A vertical splined shaft, 6 x 26 x 32, drives the cutter head of a gear hobbing machine, and the carriage slides 300 mm along it while cutting. The part wanted here travels with the carriage, takes the turning from that shaft and hands it on at 90 degrees and 1:1 to a bevel gear with 20 straight teeth of module 4, 18 mm wide. Measured up from the crossing of the axes, the carriage leaves a 92 mm bore as far as 60 mm; above it sit two ball bearings, 45 x 75 x 16 mm, at 60 to 76 and 108 to 124 mm, their outer rings held apart by the casting. The torque is 60 N m (240 N m at the cutter through 4:1), at up to 1,030 rpm. Oil runs down the shaft. Yearly need: 120.

Gear, bearing sleeve and sliding hub are one piece, so no joint has to carry the 60 N m between them. It is 20MnCr5, turned, broached and cut on five axes.

The crown has 20 teeth of module 4 to suit its mate and measures 86 mm over the tips, inside the 92 mm bore. Behind it a 54 mm collar meets the first bearing's inner ring at 60 mm. The 45 mm sleeve runs through both bearings, and a circlip at 124 mm closes the set, so tooth thrust is held either way.

The spline is 82 mm long. Its flanks bear 4,150 / (6 x 82 x 2.9) = 2.9 MPa, low enough to slide under load with oil on it.

Only the crown is case hardened. The spline stops 48 mm from the crossing point, and below that the bore opens to 34 mm: hardening would distort broached splines inside the crown. The bearing seat is ground.

The part in CadQuery (millimetres):

```python
"""Sliding bevel."""

import math
import cadquery as cq

BEVEL_BACKLASH = 0.2
K6 = 0.012
BEVEL_TEETH = 20
BEVEL_RELIEF = 48
BEVEL = (4, 18, 60)
SPLINE = (26, 32, 6)
CIRCLIPS = {45: (42.5, 1.85, 1.75, 53)}


def sin(angle):
    return math.sin(math.radians(angle))


def cos(angle):
    return math.cos(math.radians(angle))


def circlip_groove(d, face):
    """The ring to cut away for a circlip that lies just above a hub's face."""
    root, width, _, outside = CIRCLIPS[d]
    return cq.Workplane(origin=(0, 0, face)).circle(outside / 2).circle(root / 2).extrude(width)


def splined_bore(spline, length):
    """Six straight-sided splines to ISO 14."""
    minor, major, width = spline
    bar = cq.Workplane().box(major + 2, width, length, centered=(True, True, False))
    return (
        bar.union(bar.rotate((0, 0, 0), (0, 0, 1), 60))
        .union(bar.rotate((0, 0, 0), (0, 0, 1), 120))
        .intersect(cq.Workplane().circle(major / 2).extrude(length))
        .union(cq.Workplane().circle(minor / 2).extrude(length))
    )


def half_tooth(module, teeth, r, backlash):
    """Half the angle that a 20 degree involute tooth fills at radius r."""
    base, inv = module * teeth / 2 * cos(20), lambda a: math.tan(a) - a
    return math.degrees((math.pi * module / 2 - backlash) / (module * teeth) + inv(math.radians(20)) - inv(math.acos(min(base / r, 1))))


def bevel_back(size):
    """How far a crown's back face lies from the apex."""
    return size[0] * (BEVEL_TEETH / 2 + 1.8 * sin(45))


def bevel_crown(size):
    """Straight mitre teeth on a body that lies above the cone's apex at the origin."""
    (module, face, _), teeth = size, BEVEL_TEETH
    r, cone, virtual = module * teeth / 2, module * teeth / 2 / cos(45), teeth / cos(45)
    inner = 1 - face / cone

    def back(h):
        return (r + h * cos(45), r - h * sin(45))

    def point(h, side):
        gap = 180 / teeth - half_tooth(module, virtual, cone + h, BEVEL_BACKLASH) / cos(45)
        x, z = back(h)
        return cq.Vector(x, side * x * math.radians(gap), z)

    root, tip = back(-1.2 * module), back(module)
    heights = [module * f for f in (-1.2, -0.1, 1.15)]
    left, right = ([point(h, side) for h in heights] for side in (-1, 1))
    section = cq.Wire.assembleEdges([
        cq.Edge.makeThreePointArc(*left),
        cq.Edge.makeLine(left[2], right[2]),
        cq.Edge.makeThreePointArc(*reversed(right)),
        cq.Edge.makeLine(right[0], left[0]),
    ])
    cutter = cq.Solid.makeLoft(
        [
            section.transformGeometry(cq.Matrix([[f, 0, 0, 0], [0, f, 0, 0], [0, 0, f, 0]]))
            for f in (inner - 0.08, 1.06)
        ],
        True,
    )
    blank = (
        cq.Workplane("XZ")
        .polyline([
            (0, root[1] * inner),
            (root[0] * inner, root[1] * inner),
            (tip[0] * inner, tip[1] * inner),
            tip,
            back(-1.8 * module),
            (0, bevel_back(size)),
        ])
        .close()
        .revolve(360, (0, 0, 0), (0, 1, 0))
    )
    gaps = [
        cutter.rotate(cq.Vector(0, 0, 0), cq.Vector(0, 0, 1), (k + 0.5) * 360 / teeth)
        for k in range(teeth)
    ]
    return cq.Workplane(obj=blank.val().cut(*gaps))


def splined_bevel(length):
    end = BEVEL[2] + length
    return (
        bevel_crown(BEVEL)
        .union(cq.Workplane(origin=(0, 0, 44)).circle(54 / 2).extrude(BEVEL[2] - 44))
        .union(cq.Workplane(origin=(0, 0, BEVEL[2])).circle((45 + K6) / 2).extrude(length))
        .cut(splined_bore(SPLINE, end))
        .cut(cq.Workplane().circle((SPLINE[1] + 2) / 2).extrude(BEVEL_RELIEF))      # the spline stays clear of the hardened crown
    )


result = splined_bevel(70).cut(circlip_groove(45, BEVEL[2] + 64))
```
